The depressor wing of a towed sonar fish is split along its chord plane, and this upper half lies on a lower one of symmetrical section, a tenth as thick as its chord: 387 mm out to 78 mm from the middle, then tapering to 187 at 374, with a straight trailing edge. From the root's leading edge, a steel tow bracket 198 x 86 x 6 mm (corner radius 12) is centred at 122 with its underside 12 mm above the chord plane, on a 1 mm insulating pad; its six M10 bolts, in 12 mm insulating sleeves, stand at 50, 142 and 204, 28 mm to each side, clamping it to steel below, which reaches it through a 204 x 136 mm opening in the lower half and bears on a second such pad. Two 6 mm dowels rise 8.5 mm at 135, 76 to each side, an M8 countersunk screw at 260 on the middle line ties the halves, a lead with a 19 mm plug passes at 331, and the wing carries 4.2 kN downward in salt water; 12 a year.

Aluminium 6061 plate is light and can be routed on both sides without a mould. The shell is painted.

- **Bracket seat:** a 199 x 87 mm pocket leaves a floor 11 mm above the chord plane for the pad, and 12.2 mm holes take the bolt sleeves. Half the load, 2.1 kN, acts about 121 mm outside the bracket: 255 N m. Even if the floor alone carried it, the stress would be 255,000 / (199 × 11² / 6) = 64 MPa.
- **Weight:** three bays on each side, 9, 7 and 5.5 mm deep, follow the thinning section and leave at least 3.5 mm of skin. They are open on the joint face. They flood through the lower half's holes, one under each bay, and a 4 mm hole through each bay's skin, 10 mm from its aft end, lets the air out where the nose-down wing is highest. The other ten 4 mm vents all lie aft of the bays: without these six holes about 0.35 litres would stay in this half, 3.5 N of lift at the surface.
- **Joint:** forty M4 screws, with sunk heads, run along the ribs between and beside the bays, and an M8 countersunk screw ties the halves behind the bracket. Two reamed holes, 9.5 mm deep, find the dowels.
- **Lead:** a slot of 20 x 46 mm passes the plug.

The model, in FreeCAD:

```python
"""Wing upper shell."""

import FreeCAD as App
import Part
from FreeCAD import Vector
from math import sqrt

CLEARANCE = {3: 3.4, 4: 4.5, 5: 5.5, 6: 6.6, 8: 9, 10: 11, 16: 17.5}
COUNTERBORE = {4: 7.5, 5: 9.5, 6: 11}
SUNK_HEAD = 2.24  # ISO 10642, times the thread
DOWEL_SLIP = 6.03
WING_RATIO, CENTRE_Y, TIP_Y, ROOT_CHORD, TIP_CHORD = 0.1, 78, 374, 387, 187
WING_SECTIONS = [(-TIP_Y, ROOT_CHORD - TIP_CHORD, TIP_CHORD), (-CENTRE_Y, 0, ROOT_CHORD), (CENTRE_Y, 0, ROOT_CHORD), (TIP_Y, ROOT_CHORD - TIP_CHORD, TIP_CHORD)]
BLUNT_EDGE = 0.0045  # thickens each half's trailing edge by this share of the chord
RIBS = {26: (236, 298), 76: (28, 101, 170), 150: (76, 101, 170, 236, 298), 224: (125, 170, 236, 298), 298: (175, 236, 298), 358: (215, 236, 298)}
SKIN_SCREWS = [(x, side * y) for y, stations in RIBS.items() for x in stations for side in (-1, 1)]
SKIN_SEAT_Z = 4
WING_VENTS, VENT_HOLE_D = [(x, side * y) for x, y in ((358, 26), (358, 60), (358, 358), (318, 56), (318, 345)) for side in (-1, 1)], 4
BAYS = [(x, side * y, length, depth) for x, y, length, depth in ((170, 113, 170, 9), (205, 187, 150, 7), (240, 261, 120, 5.5)) for side in (-1, 1)]
BAY_W, BAY_R = 54, 10
BAY_VENTS = [(x + length / 2 - 10, y) for x, y, length, _ in BAYS]  # near the aft ends, which lie highest in the water: the air leaves here
WING_DOWELS, WING_DOWEL_DEPTH = [(135, side * 76) for side in (-1, 1)], 9.5
PANEL_SEAMS, SEAM_TOOL, SEAM_DEPTH = [[(310, 84), (310, 344)], [(314, 345), (372, 345)], [(310, 56), (376, 56)]], 2, 0.4
LEAD_SLOT_X, LEAD_SLOT = 331, (20, 46)
TIE_SCREW_X, TIE_SCREW_Z, TIE_SUNK = 260, 12.5, 3
PLATE_X = 122
PLATE_L = 198
PLATE_W = 86
PLATE_R = 12
PLATE_Z = 12
CHEEK_T, RAIL_T = 36, 20
PAD_T = 1
BOLT_SLEEVE_HOLE = 12.2
BOLT_X = [50, 142, 204]
BOLT_Y = (RAIL_T + CHEEK_T) / 2
WING_BOLTS = [(x, side * BOLT_Y) for x in BOLT_X for side in (-1, 1)]


def hole(d, x, y, z=-1, height=40):
    """An upright cylinder; goes through the whole wing by default."""
    return Part.makeCylinder(d / 2, height, Vector(x, y, z))


def drilled(d, depth, x, y):
    """Blind, with the drill's point."""
    point = Part.makeCone(d / 2, 0.01, 0.3 * d, Vector(x, y, depth))
    return [hole(d, x, y, 0, depth), point]


def dowel_hole(d, depth, x, y):
    """Blind; the reamer stops short of the drill's point."""
    return [hole(d, x, y, 0, depth - 0.5)] + drilled(round(d - 0.2, 1), depth, x, y)


def sunk(d, x, y, z, below=0):
    """A hole for a countersunk screw whose head lies `below` the face."""
    head = SUNK_HEAD * d / 2 + below
    return [hole(CLEARANCE[d], x, y), Part.makeCone(head, 0, head, Vector(x, y, z), Vector(0, 0, -1))]


def pocket(x, length, width, corner, z, height, y=0):
    """A block with rounded upright edges, centred on x, y."""
    block = Part.makeBox(length, width, height, Vector(x - length / 2, y - width / 2, z))
    return block.makeFillet(corner, [e for e in block.Edges if e.BoundBox.ZLength > height / 2])


def half_foil(ratio, chord):
    """Points of the upper side of a NACA four-digit section."""
    rise = lambda f: 5 * ratio * (0.2969 * sqrt(f) - 0.126 * f - 0.3516 * f**2 + 0.2843 * f**3 - 0.1015 * f**4) + BLUNT_EDGE * f
    return [(chord * (k / 16) ** 2, chord * rise((k / 16) ** 2)) for k in range(17)]


def foil_curve(ratio, span, leading, chord):
    """The upper side of a section, standing on z = 0."""
    curve = Part.BSplineCurve()
    curve.interpolate(
        Points=[Vector(leading + x, span, z) for x, z in half_foil(ratio, chord)],
        Parameters=[k / 16 for k in range(17)],
        InitialTangent=Vector(0, 0, 1.4845 * ratio * chord),
        FinalTangent=Vector(2 * chord, 0, 2 * chord * (BLUNT_EDGE - 1.169 * ratio)),
    )
    return curve


def wing_height(x, y):
    """The wing's half thickness."""
    leading = max(abs(y) - CENTRE_Y, 0) * (ROOT_CHORD - TIP_CHORD) / (TIP_Y - CENTRE_Y)
    chord = ROOT_CHORD - leading
    return foil_curve(WING_RATIO, y, leading, chord).value(sqrt((x - leading) / chord)).z


def seam_lines():
    """The floors of the shallow grooves that outline a panel on each side of the wing."""
    return [[Vector(x, side * y, wing_height(x, y) - SEAM_DEPTH) for x, y in line] for side in (-1, 1) for line in PANEL_SEAMS]


def seam_groove(a, b):
    """A round-ended slot from a to b, open upwards."""
    along = (b - a).normalize()
    across = along.cross(Vector(0, 0, 1)).normalize()
    up = across.cross(along)
    r = SEAM_TOOL / 2
    side, tip = across * r, along * r
    outline = Part.Wire([
        Part.makeLine(a + side, b + side),
        Part.Arc(b + side, b + tip, b - side).toShape(),
        Part.makeLine(b - side, a - side),
        Part.Arc(a - side, a - tip, a + side).toShape(),
    ])
    return Part.Face(outline).extrude(up * 3)


def wing_half():
    """What both shells share: the section, the flooded bays and the slot for the lead."""
    curves = [foil_curve(WING_RATIO, *section) for section in WING_SECTIONS]
    noses = [curve.StartPoint for curve in curves]
    tails = [curve.EndPoint for curve in curves]
    corners = [Vector(ROOT_CHORD, TIP_Y, 0), Vector(ROOT_CHORD, -TIP_Y, 0)]

    faces = Part.makeLoft([Part.Wire([curve.toShape()]) for curve in curves], False, True).Faces
    for points in (noses, tails):
        faces.append(Part.Face(Part.makePolygon(points + corners + points[:1])))
    for curve, corner in ((curves[-1], corners[0]), (curves[0], corners[1])):
        faces.append(Part.Face(Part.Wire([
            curve.toShape(),
            Part.makeLine(curve.EndPoint, corner),
            Part.makeLine(corner, curve.StartPoint),
        ])))
    shell = Part.Solid(Part.Shell(faces))

    tools = [pocket(x, length, BAY_W, BAY_R, -1, depth + 1, y) for x, y, length, depth in BAYS]
    tools.append(pocket(LEAD_SLOT_X, *LEAD_SLOT, 5, -1, 30))
    tools += [hole(VENT_HOLE_D, x, y) for x, y in WING_VENTS]
    return shell.cut(tools)


tools = [pocket(PLATE_X, PLATE_L + 1, PLATE_W + 1, PLATE_R + 0.5, PLATE_Z - PAD_T, 20)]
tools += [hole(BOLT_SLEEVE_HOLE, x, y) for x, y in WING_BOLTS]
tools += [hole(VENT_HOLE_D, x, y) for x, y in BAY_VENTS]
for x, y in SKIN_SCREWS:
    tools += [hole(CLEARANCE[4], x, y), hole(COUNTERBORE[4], x, y, SKIN_SEAT_Z)]
tools += sunk(8, TIE_SCREW_X, 0, TIE_SCREW_Z + TIE_SUNK, TIE_SUNK)
for x, y in WING_DOWELS:
    tools += dowel_hole(DOWEL_SLIP, WING_DOWEL_DEPTH, x, y)
tools += [seam_groove(a, b) for a, b in seam_lines()]

result = wing_half().cut(tools)
Part.show(result)
```
